- Carries a stepper's rotor and drives a coupling or pulley at up to 1,500 rpm, both ways.
- Datum: mounting flange face, rearward positive.
- Coupling: 8 mm bore with a set screw; the shaft stands out to −21 mm.
- Bearings with 8 mm bores: −0.5 to 7.5 mm and 66 to 73 mm.
- Rotor from 12.5 to 62.5 mm: steel sheets with an 8.96 mm bore and two axially magnetised rings with a 9.3 mm bore. It goes on from the rear. A 3.5 mm sleeve fills the space to the rear bearing.
- A sensor magnet, 6 × 2.5 mm, turns with the shaft; its rear face is at 81 mm.
- Loads: 75 N across at −20 mm, 15 N along, 2 N m; now and then 300 N by hand at the tip.
- Quantity: 30,000 a year.

The coupling and the bearings fix 8 mm, so the question is whether 8 mm is strong enough. At the front bearing's centre 75 N gives 75 × 23.5 / 50.3 = 35 MPa, and 300 N at the tip 146 MPa. Stainless 303 bright bar stands that, cuts freely and is hardly magnetic; a magnetic shaft would short the ring magnets through their bores.

It is turned from 11 mm bar. The bar's own surface stays as a collar from 7.5 to 12.5 mm: the front bearing stops on one face and the rotor on the other.

- **Rotor seat:** 9 mm and knurled, to grip the 8.96 mm sheets. The rear end is smaller, so the rotor slides over it first.
- **Journals:** ground to 8.004 mm for a light press in the bearings.
- **Flat:** 15 mm long, 0.5 mm deep, for the set screw.
- **Rear end:** a pocket 6.05 mm wide and 1.5 mm deep centres the sensor magnet for gluing.

The part in CadQuery (millimetres):

```python
"""Shaft. The rotor seat is knurled."""

import cadquery as cq

BELL_L = 11
STACK_Z = BELL_L
LEAD_IN = 0.3
FRONT_BEARING_W = 8
FRONT_BEARING_Z = -0.5
REAR_BEARING_W = 7
SHEET = 0.5
CUP_SHEETS = 23
CUP_L = CUP_SHEETS * SHEET
MAGNET_T = 2
ROTOR_L = 4 * CUP_L + 2 * MAGNET_T
ROTOR_Z = STACK_Z + 1.5  # the rotor's front face, 12.5 behind the flange face
SEAT_D = 9
JOURNAL_D, JOURNAL_OVER = 8.004, 0.5  # k5, and how far it runs past each bearing
COLLAR_D, COLLAR_Z = 11, FRONT_BEARING_Z + FRONT_BEARING_W  # the rotor stops on one face of the collar, the front bearing on the other
REAR_SLEEVE_L = 3.5
REAR_BEARING_Z = ROTOR_Z + ROTOR_L + REAR_SLEEVE_L
WAVE_Z = REAR_BEARING_Z + REAR_BEARING_W
ENCODER_SEAT_D = 6.05
ENCODER_SUNK = 1.5
SHAFT_END_Z = 80  # leaves 2 between magnet and sensor
FRONT_JOURNAL_Z, REAR_JOURNAL_Z = FRONT_BEARING_Z - JOURNAL_OVER, WAVE_Z + JOURNAL_OVER
SHAFT_D, SHAFT_OUT, SHAFT_CHAMFER = 8, 21, 0.4
FLAT_L = 15
FLAT_DEEP = 0.5


def half_section(*points):
    """A section to revolve about Z, from (diameter, z) corners."""
    return cq.Workplane("XZ").polyline([(d / 2, z) for d, z in points]).close()


tip, seat_end, c = -SHAFT_OUT, ROTOR_Z + ROTOR_L, SHAFT_CHAMFER
shaft = (
    half_section((0, tip), (SHAFT_D - 2 * c, tip), (SHAFT_D, tip + c), (SHAFT_D, FRONT_JOURNAL_Z), (JOURNAL_D, FRONT_JOURNAL_Z), (JOURNAL_D, COLLAR_Z),
                 (COLLAR_D, COLLAR_Z), (COLLAR_D, ROTOR_Z), (SEAT_D, ROTOR_Z), (SEAT_D, seat_end - LEAD_IN), (SEAT_D - 2 * LEAD_IN, seat_end),
                 (JOURNAL_D, seat_end), (JOURNAL_D, REAR_JOURNAL_Z), (SHAFT_D, REAR_JOURNAL_Z),
                 (SHAFT_D, SHAFT_END_Z - LEAD_IN), (SHAFT_D - 2 * LEAD_IN, SHAFT_END_Z), (0, SHAFT_END_Z))
    .revolve(360, (0, 0, 0), (0, 1, 0))
    .faces(">Z").workplane(origin=(0, 0, SHAFT_END_Z)).hole(ENCODER_SEAT_D, ENCODER_SUNK)
)
flat = (
    cq.Workplane("XY")
    .box(SHAFT_D, SHAFT_D, FLAT_L, centered=(True, True, False))
    .translate((0, SHAFT_D - FLAT_DEEP, tip))
)

result = shaft.cut(flat)
```
